Design the block that holds a drone's arm in its hub. Each arm has two, at 40 and 74 mm from the hub's centre, and one design should serve both places: 12 a drone, 600 a year.

From the tube's axis: the tube is carbon, 18 mm outside with a 1 mm wall, and must not be crushed or scored. Flat hub plates lie 10.5 mm above and below. They are 2 mm thick and have 3.2 mm holes 12.5 mm to each side, over the block's middle. At the inner place a 3 mm spring pin, 24 mm long, crosses tube and block vertically, through the axis, and ends in a 3.2 mm hole in each plate.

The tube begins 35 mm from the hub's centre, and the next arm is 60 degrees away, so keep within 20 mm to each side there.

In a hard landing the tube levers on the outer block with 640 N. A scuffed foot twists the tube with 7.1 N m.

A carbon tube with a 1 mm wall wants an even grip all round, so I bore the block to 18 mm and slit it on one side only. A bolt through both hub plates crosses the 2.2 mm slit and squeezes the bore shut.

The other side stays closed and has an M3 thread from above and from below, each 7 mm deep. Their drillings leave 4 mm of solid metal at mid-height. These screws hold the block to the plates whether or not the bolt is tight.

The block is 32 mm wide, 21 high and 9 along the tube. Only 1.5 mm remains above and below the bore. The jaws hinge there, and the pin hole leaves just 6 of the 9 mm, which is why I choose 7075. Chamfers of 0.4 mm at both mouths keep the edges from scoring the carbon.

Every block gets the 3 mm pin hole, so there is one part to make. It is milled lying on its side, and the cross holes are drilled in a jig.

The model, in CadQuery:

```python
"""Arm clamp. The bolt across the slit squeezes the tube; the closed side is screwed to each hub plate.

z runs along the tube's axis from one face of the block, and y is up.
"""

import cadquery as cq

M3, M3_CORE, M3_CLEAR, M3_RUNOUT = 3, 2.5, 3.2, 1.5
LEAD_IN = 0.4
TUBE_D = 18
CLAMP_W, CLAMP_H, CLAMP_T, CLAMP_PITCH, SLIT = 32, 21, 9, 25, 2.2
ARM_PIN = (3, 24)
BLOCK_THREAD = 7


def facing(point, way):
    """A workplane whose z points along way."""
    return cq.Workplane(cq.Plane(origin=point, normal=way))


def tap(work, depth, *places):
    """Blind M3 threads, drilled three pitches deeper."""
    for place in places:
        work = work.copyWorkplane(place).hole(M3, depth)
        work = work.copyWorkplane(place).hole(M3_CORE, depth + M3_RUNOUT)
    return work


def section(profile):
    """The half section of a turned piece, from (diameter, z)."""
    return cq.Workplane("XZ").polyline([(d / 2, z) for d, z in profile]).close()


def lead_ins(work, d, thickness):
    """Chamfers both mouths of a bore on the z axis."""
    for z, out in ((0, -1), (thickness, 1)):
        profile = section([(0, z), (d + 2 * LEAD_IN, z), (d, z - out * LEAD_IN), (0, z - out * LEAD_IN)])
        work = work.cut(profile.revolve(360, (0, 0, 0), (0, 1, 0)))
    return work


CLAMP_BOLT_HOLE, CLAMP_PIN_HOLE = (facing((x, CLAMP_H / 2, CLAMP_T / 2), (0, 1, 0)) for x in (CLAMP_PITCH / 2, 0))
CLAMP_THREADS = [facing((-CLAMP_PITCH / 2, side * CLAMP_H / 2, CLAMP_T / 2), (0, side, 0)) for side in (-1, 1)]


p = (
    cq.Workplane("XY")
    .rect(CLAMP_W, CLAMP_H)
    .extrude(CLAMP_T)
    .edges("|Z")
    .fillet(0.5)
    .cut(cq.Workplane("XY").circle(TUBE_D / 2).extrude(CLAMP_T))
    .cut(cq.Workplane("XY").box(CLAMP_W, SLIT, CLAMP_T, centered=(False, True, False)))
)
p = lead_ins(p, TUBE_D, CLAMP_T)
p = p.copyWorkplane(CLAMP_BOLT_HOLE).hole(M3_CLEAR, CLAMP_H)
p = p.copyWorkplane(CLAMP_PIN_HOLE).hole(ARM_PIN[0], CLAMP_H)
p = tap(p, BLOCK_THREAD, *CLAMP_THREADS)

result = p
```
